The motor of a wafer lift turns at 3,600 rpm and must drive a 45-tooth pulley, 50.5 mm away, at a third of that speed through a toothed belt of 3 mm pitch with round teeth, 6 mm wide. In millimetres above the motor's mounting face, the 4.98 diameter shaft ends at 21 and has a flat 0.5 deep from 5 upward, the belt runs from 13.75 to 19.75, a mounting plate reaches 4, and the heads of its screws reach 7 and leave a circle of 19.9 free round the shaft. Torque is 0.06 N·m, and 0.12 N·m at the drive's limit; the belt goes on from above with both pulleys in place, the large one, flanged below, then gets its upper flange, and 100 sets are built a year.

One third of 45 teeth is 15, which gives a pitch diameter of 15 × 3 / π = 14.3 mm. At the limit the belt pulls with 0.12 / 0.00716 = 17 N, shared by the six teeth in mesh.

I turn the pulley from 6061-T6 aluminium, mill the round grooves and anodise it. The rim is 13.56 mm in diameter, because the belt's cord runs 0.38 mm outside it. With grooves 1.2 mm deep, 3 mm of metal remains round the 5 mm bore.

The toothed part is 7.5 mm long for the 6 mm belt. Its top is open, so the belt slides on from above, and the large pulley's flanges keep it in line. Below the teeth, a 17 mm hub stands wider than the belt's back and stops it from dropping.

The hub also gives an M3 set screw 6 mm of thread, clear of the teeth, to press on the shaft's flat. It passes the mounting screws' heads with 1.45 mm to spare and ends 1 mm above the plate.

CAD program (OpenSCAD, mm):

```openscad
// Motor pulley.

$fn = 96;

LEAD_IN = 0.5;
BELT_PITCH = 3;
BELT_CORD = 0.38;
MOTOR_TEETH = 15;
TOOTH_GAP = 2.05;
TOOTH_DEPTH = 1.2;
TOOTH_TIP = 0.25;
TEETH_W = 7.5;
HUB_D = 17;
HUB_H = 8;
SET_SCREW_D = 3;
SET_SCREW_DOWN = 4.5;
MOTOR_SHAFT_D = 5;
eps = 0.01;

function pulley_d(teeth) = teeth * BELT_PITCH / PI - 2 * BELT_CORD;

// Round grooves, and teeth with rounded corners, from z = 0 up.
module toothed_rim(teeth) {
    r = pulley_d(teeth) / 2;
    linear_extrude(TEETH_W)
        offset(r = TOOTH_TIP) offset(delta = -TOOTH_TIP)
            difference() {
                circle(r);
                for (i = [0 : teeth - 1])
                    rotate(i * 360 / teeth)
                        translate([r - TOOTH_DEPTH + TOOTH_GAP / 2, 0])
                            circle(d = TOOTH_GAP);
            }
}

// z = 0 is the foot of the teeth
difference() {
    union() {
        translate([0, 0, -HUB_H])
            cylinder(d = HUB_D, h = HUB_H);
        toothed_rim(MOTOR_TEETH);
    }

    // Shaft bore with its lead-in
    translate([0, 0, -HUB_H - eps])
        cylinder(d = MOTOR_SHAFT_D, h = HUB_H + TEETH_W + 2 * eps);
    translate([0, 0, -HUB_H - eps])
        cylinder(d1 = MOTOR_SHAFT_D + 2 * (LEAD_IN + eps), d2 = MOTOR_SHAFT_D, h = LEAD_IN + eps);

    // Set screw
    translate([0, 0, -SET_SCREW_DOWN])
        rotate([-90, 0, 0])
            cylinder(d = SET_SCREW_D, h = HUB_D / 2 + eps);
}
```
